Two of these lugs, one on each side, hang the tilt cylinder of a stone lifter from its welded steel head; the cylinder's eye is 70 mm wide, turns on a 25 mm pin and swings between 1 and 9 degrees from plumb, while each lug takes up to 4.9 kN, up or down. With the pin's axis as datum, the head's flat underside lies 32 mm above and reaches from 16 to 76 mm behind it, and the cylinder's end plate passes 30 mm below, swinging with the eye. The lifter works in rain and stone dust, and 200 lugs are needed a year.

The pin stands in front of the steel that carries it, so the lug is a short bracket in bending. I cut it by laser from 10 mm S355. I weld 40 mm of its top edge to the head, with the middle 36 mm behind the pin. That makes 4.9 kN x 36 mm = 176 N m on 2,667 mm³, or 66 MPa, plus 12 MPa of direct stress.

Round the pin the outline has a radius of 25 mm. It leaves 12.5 mm of steel about the hole and clears the swinging end plate by 5 mm. Straight edges run from this round to the top edge in front and to a 20 mm deep heel at the back, which keeps the plate deep where the weld ends.

The 25 mm hole is reamed through both lugs together after welding and galvanising, since welding would pull two finished holes out of line.

CAD program (FreeCAD, mm):

```python
"""Head lug, drawn lying flat: the pin's axis is Z through the origin, +Y points up to the head and +X to the back."""

import FreeCAD as App
import Part
from FreeCAD import Vector
from math import acos, atan2, cos, hypot, sin

HEAD_Z = 770
PIVOT_Y, PIVOT_Z = -46, 738
LUG_T = 10
LUG_R = 25
LUG_FRONT = -44
LUG_BACK = 10
LUG_HEEL = 20
PIN_D = 25


def tangent(point, centre, r, turn):
    """Where a line from the point touches the circle."""
    dx, dy = point.x - centre.x, point.y - centre.y
    a = atan2(dy, dx) + turn * acos(r / hypot(dx, dy))
    return centre + Vector(r * cos(a), r * sin(a), 0)


def make_head_lug():
    top = HEAD_Z - PIVOT_Z
    front = Vector(LUG_FRONT - PIVOT_Y, top, 0)
    back = Vector(LUG_BACK - PIVOT_Y, top, 0)
    heel = Vector(LUG_BACK - PIVOT_Y, top - LUG_HEEL, 0)
    a, b = tangent(front, Vector(0, 0, 0), LUG_R, 1), tangent(heel, Vector(0, 0, 0), LUG_R, -1)
    lines = Part.makePolygon([b, heel, back, front, a])
    arc = Part.Arc(a, Vector(-LUG_R, 0, 0), b).toShape()
    profile = Part.Face(Part.Wire(lines.Edges + [arc]))
    lug = profile.extrude(Vector(0, 0, LUG_T))
    return lug.cut(Part.makeCylinder(PIN_D / 2, LUG_T))


result = make_head_lug()
Part.show(result)
```
